A potentiometer reads the angle of a servo's output shaft, and any slack between the two shows up as hunting. This small link joins them.

The shaft's end has a round-ended slot, 3.9 × 2.7 mm and 3 mm deep. The potentiometer's brass blade is 2.2 × 1.0 mm and enters 2.7 mm along the same axis. The link must stay in the shaft when the blade is withdrawn, and nothing may stand out of the slot. The blade goes in blind during assembly.

The torque is only the potentiometer's own drag, but the output reverses constantly over 120°. Grease is present. We need 20,000 a year.

No play on either side, with hardly any torque, suggests a slightly springy plastic piece. Acetal slides well and tolerates grease, and at this size and volume it is moulded.

The outside is 3.94 × 2.74 mm, 0.04 over the slot, so it presses in and stays. Its leading edge has a 0.3 mm chamfer.

The blade's hole is 2.3 × 1.1 mm, which alone would leave 0.1 of slack. Four small ribs stand in it, two on each long side, and leave 0.92 mm for the 1.0 mm blade. Each is crushed by 0.04, which takes up the slack without needing a tight tolerance along the whole hole. The walls are 0.82 mm at the middle of each side, so the piece shrinks fairly evenly.

A flared mouth, 0.3 mm wider all round, guides the blade in. The piece is 3 mm long and ends flush with the shaft.

CAD program (CadQuery, mm):

```python
"""Coupler. Sits in the output's slot, and grips the potentiometer's blade without play"""

import cadquery as cq

LEAD_IN = 0.3
SLOT_W, SLOT_L, SLOT_DEPTH = 2.7, 3.9, 3  # holds the coupler
COUPLER_PRESS, BLADE_PLAY = 0.04, 0.1  # in its slot; round the potentiometer's blade
GRIP_X, GRIP_R, GRIP_CRUSH = 0.6, 0.25, 0.04  # four ribs in the coupler, which press on the blade
POT_BLADE = 1
POT_BLADE_W = 2.2


def coupler_bore():
    """Way for the potentiometer's blade, between four crush ribs"""
    length, width = POT_BLADE_W + BLADE_PLAY, POT_BLADE + BLADE_PLAY
    ribs = (
        cq.Workplane("XY")
        .rarray(2 * GRIP_X, POT_BLADE + 2 * (GRIP_R - GRIP_CRUSH), 2, 2)
        .circle(GRIP_R)
        .extrude(SLOT_DEPTH)
    )
    lead_in = (
        cq.Workplane("XY")
        .rect(length + 2 * LEAD_IN, width + 2 * LEAD_IN)
        .extrude(2 * LEAD_IN, taper=40)
    )
    return (
        cq.Workplane("XY")
        .rect(length, width)
        .extrude(SLOT_DEPTH)
        .edges("|Z")
        .fillet(0.15)
        .cut(ribs)
        .union(lead_in)
    )


coupler = (
    cq.Workplane("XY")
    .slot2D(SLOT_L + COUPLER_PRESS, SLOT_W + COUPLER_PRESS)
    .extrude(SLOT_DEPTH)
    .faces(">Z")
    .edges()
    .chamfer(LEAD_IN)
    .cut(coupler_bore())
)

result = coupler
```
